A gloved hand swings the inner door of a transfer chamber, and the door's window also pulls the chamber's tray through a lug with a 40 x 15 mm base on its chamber side. The window sits in a 260 x 320 mm frame whose grooves are 7 mm wide and 12 mm deep, with their bottoms 20 mm inside the frame's edges; finned rubber channel with a 4 mm base is available for 3 or 5 mm sheet, and the lug's centre lies 100 mm from the frame's hinge-side edge and 42.5 mm above its lower edge. When the door reaches its stop, the link can pull with 111 N along the window, 14 mm off its surface, and 65 N outward; the window must be clear, keep two atmospheres apart at 1 mbar from -20 to +70 °C, and is needed 200 times a year.

The lug, not the gas, sets the thickness. Pressure on the 196 x 256 mm between the lips is only 100 Pa × 0.050 m² = 5 N. The link tilts the lug with 111 N × 14 mm = 1.6 N m and pulls it with 65 N. Sheet of 5 mm is (5/3)³ = 4.6 times as stiff as 3 mm, so I take the thicker of the two that the channel accepts.

The pane is a plain rectangle of 212 x 272 mm. That leaves 4 mm on each side for the base of the rubber, and 8 mm of pane held in the groove. From 20 to 70 °C the height grows by about 1 mm, which the rubber takes up.

There is no hole for the lug. An acrylic lug can be cemented to acrylic, and an unpierced pane has no screw to seal between chamber and workspace.

Clear acrylic sheet is laser cut to outline.

The model, in CadQuery:

```python
"""Inner door pane."""

import cadquery as cq

CORE = 20
THICK = 5
PANE_PLAY = 4  # room in the grooves to grow up to 70 C
CH_D = 260
CH_H = 320

width = CH_D - 2 * CORE - 2 * PANE_PLAY
height = CH_H - 2 * CORE - 2 * PANE_PLAY

result = cq.Workplane("XY").box(width, height, THICK)
```
